Hold a 2.6 kg battery down on the sheet floor of a survey boat, so that it can't shift in any direction when waves shake the boat at 3 g.

The battery is 181 mm long, 167 wide and 77 high, with 4 mm rounded edges. Zero is the floor's upper face under the battery's middle. A rubber strip 3 mm thick and 40 wide will lie between battery and holder, over the top and down the sides. The floor is 1.5 mm thick and has one 5.5 mm hole on each long side, 99.5 mm from the middle; M5 screws come up through them. The battery's outlet leaves one long side between 49 and 71 mm from the middle and must stay free.

The battery is changed from above, and the boat's floor stays in place. The air is damp and salty. Five a year.

At 3 g the battery pulls with 2.6 x 9.81 x 3 = 77 N, which is little. What matters is holding it in every direction with only two screws.

I use a cross, laser cut from 1.5 mm 5052 sheet and folded. Two legs go over the top and down the long sides to feet on the floor, and stop it moving up and across. Two ears fold 30 mm down over the ends and stop it moving lengthwise, so no further screws are needed.

All arms are 40 mm wide, like the rubber. That leaves the outlet free, since the leg ends 20 mm from the middle. The folds leave 0.1 mm beyond the 3 mm of rubber on each side. In height the legs are 79.5 mm inside, 0.5 less than the battery's 77 and the rubber's 3. So the feet stand just off the floor until the screws draw them down, and that presses the battery down through the rubber. Legs of 80 mm would squeeze nothing, and the battery could lift if a leg were folded slightly too high. Across and lengthwise the 0.1 mm stays, since the strap must slip on and its nuts must meet the floor's holes. There the pressed rubber grips the battery, and if a jolt overcomes the grip, the folds stop it after 0.1 mm.

The feet are 26 mm long with self-clinching M5 nuts at the floor's holes. The screws turn from below while nobody holds a nut inside. Painted aluminium stands the damp.

The model, in CadQuery:

```python
"""Battery strap."""

import cadquery as cq

SHEET_BEND = 2  # inside radius
BOX_T = 1.5
LINER_T = 3
LINER_SQUEEZE = 0.5  # the legs are this much short, so the screws press the battery down
BATTERY_SIZE = (181, 167, 77)
BATTERY_STRAP_W = 40
BATTERY_FOOT = 26
BATTERY_EAR = 30

CLINCH = {3: (4.2, 6.3, 1.5), 4: (5.4, 7.9, 2), 5: (6.4, 8.7, 2), 8: (10.5, 12.7, 5.5)}  # shank, body, height
BATTERY_SCREWS = [(0, side * (BATTERY_SIZE[1] / 2 + BATTERY_FOOT / 2 + 3)) for side in (-1, 1)]


def make_battery_strap():
    """A cross: two legs with feet, and two ears over the battery's ends."""
    x, y, z = BATTERY_SIZE[0] / 2 + LINER_T + 0.1, BATTERY_SIZE[1] / 2 + LINER_T + 0.1, BATTERY_SIZE[2] + LINER_T - LINER_SQUEEZE
    top = z + BOX_T

    legs = (
        cq.Workplane("YZ")
        .workplane(offset=-BATTERY_STRAP_W / 2)
        .polyline([
            (-y - BATTERY_FOOT, 0), (-y, 0), (-y, z), (y, z), (y, 0), (y + BATTERY_FOOT, 0),
            (y + BATTERY_FOOT, BOX_T), (y + BOX_T, BOX_T), (y + BOX_T, top),
            (-y - BOX_T, top), (-y - BOX_T, BOX_T), (-y - BATTERY_FOOT, BOX_T),
        ])
        .close()
        .extrude(BATTERY_STRAP_W)
    )
    # the insides of the bends, then their outsides
    legs = (
        legs.edges("|X")
        .filter(lambda e: abs(e.Center().y) < y + 2 * BOX_T and BOX_T / 2 < e.Center().z < z + BOX_T / 2)
        .fillet(SHEET_BEND)
    )
    legs = (
        legs.edges("|X")
        .filter(lambda e: abs(e.Center().y) < y + 2 * BOX_T and not BOX_T / 2 < e.Center().z < z + BOX_T / 2)
        .fillet(SHEET_BEND + BOX_T)
    )

    ears = (
        cq.Workplane("XZ")
        .workplane(offset=-BATTERY_STRAP_W / 2)
        .polyline([
            (-x, z - BATTERY_EAR), (-x, z), (x, z), (x, z - BATTERY_EAR),
            (x + BOX_T, z - BATTERY_EAR), (x + BOX_T, top), (-x - BOX_T, top), (-x - BOX_T, z - BATTERY_EAR),
        ])
        .close()
        .extrude(BATTERY_STRAP_W)
    )
    ears = ears.edges("|Y").edges(">>Z[-2]").fillet(SHEET_BEND)
    ears = ears.edges("|Y").edges(">Z").fillet(SHEET_BEND + BOX_T)

    screws = cq.Workplane("XY").pushPoints(BATTERY_SCREWS).circle(CLINCH[5][0] / 2).extrude(BOX_T)
    return legs.union(ears).cut(screws)


result = make_battery_strap()
```
